The chest of a reception robot needs a closed side that also frames the screen. This note covers the left one, 120 a year.

In side view the chest has these corners, in mm to the rear and up from its lower front corner, with their radii:
- 0, 0 (R11)
- 57.7, −16.5 (R11)
- 198.5, 474.5 (R45)
- 502.1, 493.1 (R11)
- 502.1, 527.1 (R11)
- 151.1, 527.1 (R75)

The chest's sheet skins end at a flat joint plane. An ABS rib, cut 3 mm inside this outline, stands 4 mm out of that plane all round and is what you fix to. No fastener may show. Visitors touch the edges and may lean a hand there, about 30 N. The finish is paint. We have no laminating room.

A hollow cap more than half a metre long, at 120 a year, is work for thermoforming: one simple tool, and ABS that bonds to the ABS rib and takes paint. An injection mould of this size wouldn't pay back.

The cap follows the chest's outline 0.3 mm outside it, so its edge stands slightly proud of the skins and hides small errors in them. Its wall is 3 mm, which leaves 0.1 to 0.3 mm for adhesive round the rib. The rib therefore both places the cap and holds it, with no screw. The sheet is drawn over an inner tool, because the inside is the face that has to fit.

The sides taper by 3° so that the part leaves the tool. The outer edge is rounded to 8 mm, which suits hands and keeps the sheet from thinning at a sharp corner. The cap stands 32 mm out, a width chosen for the look of the frame.

The part in build123d (millimetres):

```python
"""Left rail. x points to the rear, y up, and z outward from the open edge; the chest's lower front corner lies at (-242.1, 656.9)."""

import math
from build123d import *

WALL = 3
DRAFT = 3
SEAM = 0.3
CHEST_Y, CHEST_Z, CHEST_LEAN = -150, 978, 16
RAIL_W = 32
RAIL_EDGE = 8
CHEST_T = 60
CHEST_FOOT_V = -334
DECK_Z, DECK_END, DECK_T, DECK_RISE = 1184, 260, 34, 3.5
SHOULDER_R, ARMPIT_R, CHEST_CORNER = 75, 45, 11


def sin(angle):
    return math.sin(math.radians(angle))


def cos(angle):
    return math.cos(math.radians(angle))


def tan(angle):
    return math.tan(math.radians(angle))


CHEST = Location((0, CHEST_Y, CHEST_Z), (90 - CHEST_LEAN, 0, 0))


def spot(place, x, y, z=0):
    return (place * Pos(x, y, z)).position


def side_view(place, v, w):
    point = spot(place, 0, v, w)
    return point.Y, point.Z


def meet(a, lean_a, b, lean_b):
    """Where two lines cross; each leans from the upright, toward the rear."""
    run = ((b[0] - a[0]) * cos(lean_b) - (b[1] - a[1]) * sin(lean_b)) / sin(lean_a - lean_b)
    return a[0] + run * sin(lean_a), a[1] + run * cos(lean_a)


def corners_of(corners, closed):
    for k, (x, y, *radius) in enumerate(corners):
        here = Vector(x, y)
        come = here - Vector(*corners[k - 1][:2])
        go = Vector(*corners[(k + 1) % len(corners)][:2]) - here
        if not closed:
            come, go = (go if k == 0 else come), (come if k == len(corners) - 1 else go)
        yield here, come.normalized(), go.normalized(), sum(radius)


def inset(corners, by, closed=True):
    """The parallel outline, so far to the left."""
    result = []
    for here, come, go, radius in corners_of(corners, closed):
        point = here + Vector(0, 0, 1).cross(come + go) * (by / (1 + come.dot(go)))
        result.append((point.X, point.Y, radius and radius - by * math.copysign(1, come.cross(go).Z)))
    return result


def outline(corners):
    """The face inside an outline."""
    ends, edges = [], []
    for here, come, go, radius in corners_of(corners, True):
        half = come.get_angle(go) / 2
        ends.append((here - come * radius * tan(half), here + go * radius * tan(half)))
        if radius:
            middle = here + (go - come).normalized() * radius * (1 / cos(half) - 1)
            edges.append(Edge.make_three_point_arc(ends[-1][0], middle, ends[-1][1]))
    edges += [Edge.make_line(a[1], b[0]) for a, b in zip(ends, ends[1:] + ends[:1]) if (a[1] - b[0]).length > 1e-6]
    face = Face(Wire(edges))
    return face if face.normal_at().Z > 0 else -face


def dome(corners, depth, edge, draft=DRAFT, wall=0, sink=0):
    """A drafted block on an outline, its top edge rounded. With wall: the room in its shell; sink carries it on below z = 0."""
    with BuildPart() as block:
        with BuildSketch(Plane.XY.offset(-sink)):
            add(outline(inset(corners, wall / cos(draft) - sink * tan(draft))))
        extrude(amount=depth - wall + sink, taper=draft)
        if edge:
            fillet(block.faces().sort_by(Axis.Z)[-1].edges(), edge - wall)
    return block.part


SHOULDER = meet(side_view(CHEST, 0, 0), CHEST_LEAN, (0, DECK_Z), 90)
DECK_UNDER = (DECK_END, DECK_Z - DECK_T)
ARMPIT = meet(side_view(CHEST, 0, -CHEST_T), CHEST_LEAN, DECK_UNDER, 90 - DECK_RISE)
CHEST_PROFILE = [
    (*side_view(CHEST, CHEST_FOOT_V, 0), CHEST_CORNER),
    (*side_view(CHEST, CHEST_FOOT_V, -CHEST_T), CHEST_CORNER),
    (*ARMPIT, ARMPIT_R),
    (*DECK_UNDER, CHEST_CORNER),
    (DECK_END, DECK_Z, CHEST_CORNER),
    (*SHOULDER, SHOULDER_R),
]


def rail_body(wall=0, sink=0):
    return dome(inset(CHEST_PROFILE, -SEAM), RAIL_W, RAIL_EDGE, DRAFT, wall, sink)


with BuildPart() as rail:
    add(rail_body())
    add(rail_body(WALL, 1), mode=Mode.SUBTRACT)

result = rail.part
```
